Each of a robot's three linear axes is driven by a reducer and a rack, and the same pinion has to serve all three. One turn must give 200 mm of travel.

Measure from the reducer's output face. The shaft is 20 mm in diameter, has a collar at 4 mm and ends at 40 mm, with an M6 thread in its end. It carries a 6 × 6 × 28 parallel key that stands 2.5 mm proud. The rack spans 29 to 49 mm from that face. It has normal module 2, a 20° pressure angle, teeth at 19.528° that call for a left-hand pinion, and a tooth pitch of 6.667 mm along its length. At 49 mm there is a fixed flat face. The reducer's mounting plate reaches up to 25 mm from the output face, with a 60 mm hole round the shaft. On one axis the pinion also passes through an 80 mm hole.

Peak force at the teeth is 1,400 N, reversing, at 600 rpm. Lubrication is oil drops. 900 a year.

200 mm a turn at 6.667 mm pitch means 30 teeth and a 31.83 mm pitch radius. The tip diameter of 67.7 mm passes the 80 mm hole.

The teeth are 22 mm wide, from 26 to 48 mm, which leaves 1 mm to the mounting plate and 1 mm to the fixed face. They overlap the rack by 19 mm, about one full axial pitch, so the load passes smoothly from tooth to tooth. A 36 mm hub reaches back to the shaft's collar, which makes the pinion 44 mm long and fixes its position without a spacer.

Peak torque is 1,400 × 0.0318 = 45 N m. The key takes about 4 kN on 22 × 2.5 mm, or 73 MPa. A recess 29 mm wide and 7.5 mm deep in the toothed face sinks the retaining washer. Its floor lies 0.5 mm beyond the shaft's end, so the washer clamps the pinion and not the shaft.

42CrMo4 hardens well for reversing load. The bore, the tip diameter and the hub's end are turned in one chucking, and the recess in a second. The blank is then broached and hobbed, and only its teeth are induction-hardened, so that the bore keeps its size.

The model, in FreeCAD:

```python
"""Pinion. Its toothed face is on z = 0, 48 mm from the reducer's output face, and z runs back toward the reducer."""

import math
import FreeCAD as App
import Part
from FreeCAD import Vector

Z = Vector(0, 0, 1)
MODULE, TEETH, HELIX, PRESSURE, BACKLASH = 2, 30, 19.528, 20, 0.1
TOOTH_PITCH = math.pi * MODULE / math.cos(math.radians(HELIX))
PINION_R = TEETH * TOOTH_PITCH / (2 * math.pi)
PINION_W = 22
PINION_BORE = 20
KEY_W = 6
KEYWAY_TO = 12.8
PINION_L = 44
PINION_HUB = 36
WASHER_T = 7.5
WASHER_SEAT = 29


def turned(edges):
    """Revolves a closed profile in the XZ plane about z."""
    return Part.Face(Part.Wire(edges)).revolve(Vector(0, 0, 0), Z, 360)


def lines(profile):
    """The edges through (radius, z) corners."""
    return Part.makePolygon([Vector(r, 0, z) for r, z in profile]).Edges


def gear_outline(module, teeth, helix=0.0, backlash=BACKLASH):
    """An involute wheel's section, with a tooth on +x."""
    lean = math.cos(math.radians(helix))
    pitch_r, angle = module * teeth / (2 * lean), math.atan(math.tan(math.radians(PRESSURE)) / lean)
    base_r, root_r, tip_r = pitch_r * math.cos(angle), pitch_r - 1.25 * module, pitch_r + module

    def involute(r):
        a = math.acos(min(base_r / r, 1))
        return math.tan(a) - a

    def half(r):
        return math.pi / (2 * teeth) - backlash / (2 * pitch_r) + involute(pitch_r) - involute(r)

    def at(r, side, n):
        a = 2 * math.pi * n / teeth + side * half(r)
        return Vector(r * math.cos(a), r * math.sin(a), 0)

    def spline(points):
        curve = Part.BSplineCurve()
        curve.interpolate(points)
        return curve.toShape()

    def arc(r, start, end, n):
        a = 2 * math.pi * n / teeth
        return Part.Arc(start, Vector(r * math.cos(a), r * math.sin(a), 0), end).toShape()

    radii = [root_r + (tip_r - root_r) * k / 5 for k in range(6)]
    edges = []
    for tooth in range(teeth):
        edges.append(spline([at(r, -1, tooth) for r in radii]))
        edges.append(arc(tip_r, at(tip_r, -1, tooth), at(tip_r, 1, tooth), tooth))
        edges.append(spline([at(r, 1, tooth) for r in radii[::-1]]))
        edges.append(arc(root_r, at(root_r, 1, tooth), at(root_r, -1, tooth + 1), tooth + 0.5))
    return Part.Wire(edges)


def twisted(outline, height, angle):
    """Extrudes an outline up z while it turns clockwise by the angle."""
    spine = Part.Wire(Part.makeLine(Vector(0, 0, 0), Vector(0, 0, height)))
    helix = Part.Wire(Part.makeHelix(360 / angle * height, height, 1, 0, True))
    sweep = Part.BRepOffsetAPI.MakePipeShell(spine)
    sweep.setAuxiliarySpine(helix, True, 0)
    sweep.add(outline)
    sweep.build()
    sweep.makeSolid()
    return sweep.shape()


def keyway():
    """Width and depth to DIN 6885, with rounder corners."""
    slot = Part.makeBox(KEYWAY_TO, KEY_W, PINION_L, Vector(0, -KEY_W / 2, 0))
    corners = [e for e in slot.Edges
               if abs(e.CenterOfMass.x - KEYWAY_TO) < 1e-3 and abs(e.CenterOfMass.z - PINION_L / 2) < 1e-3]
    return slot.makeFillet(0.5, corners)


def pinion_hub_profile():
    """(radius, z) from the wheel's face up."""
    r = PINION_HUB / 2
    return [(r + 3, PINION_W), (r, PINION_W + 3), (r, PINION_L - 0.5), (r - 0.5, PINION_L)]


def bore(size=0.5):
    """The bore with its chamfered mouths, and the washer's seat with its rounded corner."""
    r, seat_r = PINION_BORE / 2, WASHER_SEAT / 2
    slant = size * math.sqrt(0.5)
    corner = Part.Arc(
        Vector(seat_r, 0, WASHER_T - size),
        Vector(seat_r - size + slant, 0, WASHER_T - size + slant),
        Vector(seat_r - size, 0, WASHER_T),
    ).toShape()
    below = lines([(0, 0), (seat_r, 0), (seat_r, WASHER_T - size)])
    above = lines([
        (seat_r - size, WASHER_T),
        (r + size, WASHER_T),
        (r, WASHER_T + size),
        (r, PINION_L - size),
        (r + size, PINION_L),
        (0, PINION_L),
        (0, 0),
    ])
    return turned(below + [corner] + above)


twist = math.degrees(PINION_W * math.tan(math.radians(HELIX)) / PINION_R)
pinion = twisted(gear_outline(MODULE, TEETH, HELIX), PINION_W, twist)
pinion = pinion.fuse(turned(lines([(0, PINION_W), *pinion_hub_profile(), (0, PINION_L), (0, PINION_W)])))
pinion = pinion.cut(bore())
pinion = pinion.cut(keyway())

result = pinion
Part.show(result)
```
